The shell is the upright main wall of a high-vacuum angle valve. A 280 mm disc rises and falls inside it. We need 120 a year.

Heights are from the crossing of the port axes.
- Below, it stands on the seat ring's 306 mm shoulder at -150 mm, round a spigot of 299.4 mm.
- Above, it ends at +193 mm on the floor of the top flange's socket, 306.6 mm across and 3 mm deep.
- At the side it takes the saddle foot of the side tube. The foot is 3 mm thick, curved to radii of 150 and 153 mm, and has an oval outline 258 mm wide and 272 mm high at its inner face, centred on the crossing. Its edge is square to the curve.

All three neighbours are 304. The atmosphere presses from outside with 1 bar, and the closing air cylinder pulls the shell lengthwise with 12.9 kN. Total leakage of the body must stay below 5e-9 mbar l/s. It is baked at 100 °C. We have no casting patterns and no machine for pulling collars.

This wall has to join three 304 parts without a leak, so I make it of 304 sheet and weld it to them. The sheet is laser cut flat with its opening, rolled, seam welded and rounded on a mandrel. That needs no pattern.

The tube is 306 mm outside with a 3 mm wall, which matches the foot and lets the butt seam lie flush. It has 0.3 mm of play a side on the spigot and in the socket. The disc passes with 10 mm all round. In the plain wall the atmosphere causes only 0.1 × 153 / 3 = 5 MPa.

The opening is 0.3 mm larger than the foot in width and height. Cut in the flat, its edge stays square to the wall after rolling, so the two edges meet over their full thickness. Only 14 mm of wall remains below the opening. The blank is therefore rolled on a backing sheet, which keeps that strip from kinking.

CAD program (CadQuery, mm):

```python
"""Shell."""

import cadquery as cq

WELD_PLAY = 0.3
PORT = 266  # axis crossing to each port face
WALL = 3
SHELL_D = 306
SHELL_BORE = SHELL_D - 2 * WALL
OPENING_W, OPENING_H = 258, 272  # outline of the side tube's foot, at the shell's bore
SOCKET = 3  # depth of the weld sockets
SEAT_RING_Z = 110
SEAT_RIM_T = 6
TOP_Z = 456
SHELL_Z = SEAT_RING_Z + SEAT_RIM_T
SHELL_L = TOP_Z + SOCKET - SHELL_Z


def ring(outside, bore, z, height):
    """A ring from z upward."""
    return (
        cq.Workplane("XY", origin=(0, 0, z))
        .circle(outside / 2)
        .circle(bore / 2)
        .extrude(height)
    )


def opening(play):
    """The side opening of the shell about the crossing of the port axes, its edge square to the wall."""
    cylinder = (
        cq.Workplane("XY")
        .cylinder(SHELL_L, SHELL_BORE / 2)
        .rotate((0, 0, 0), (0, 0, 1), 180)
    )
    core = (
        cq.Workplane("YZ")
        .ellipse((OPENING_W + play) / 2, (OPENING_H + play) / 2)
        .extrude(SHELL_D)
        .intersect(cylinder)
    )
    patch = core.faces("%CYLINDER").val()
    return cq.Workplane(obj=patch.thicken(2 * WALL)).union(
        cq.Workplane(obj=patch.thicken(-2 * WALL))
    )


shell = ring(SHELL_D, SHELL_BORE, SHELL_Z - PORT, SHELL_L).cut(opening(WELD_PLAY))

result = shell
```
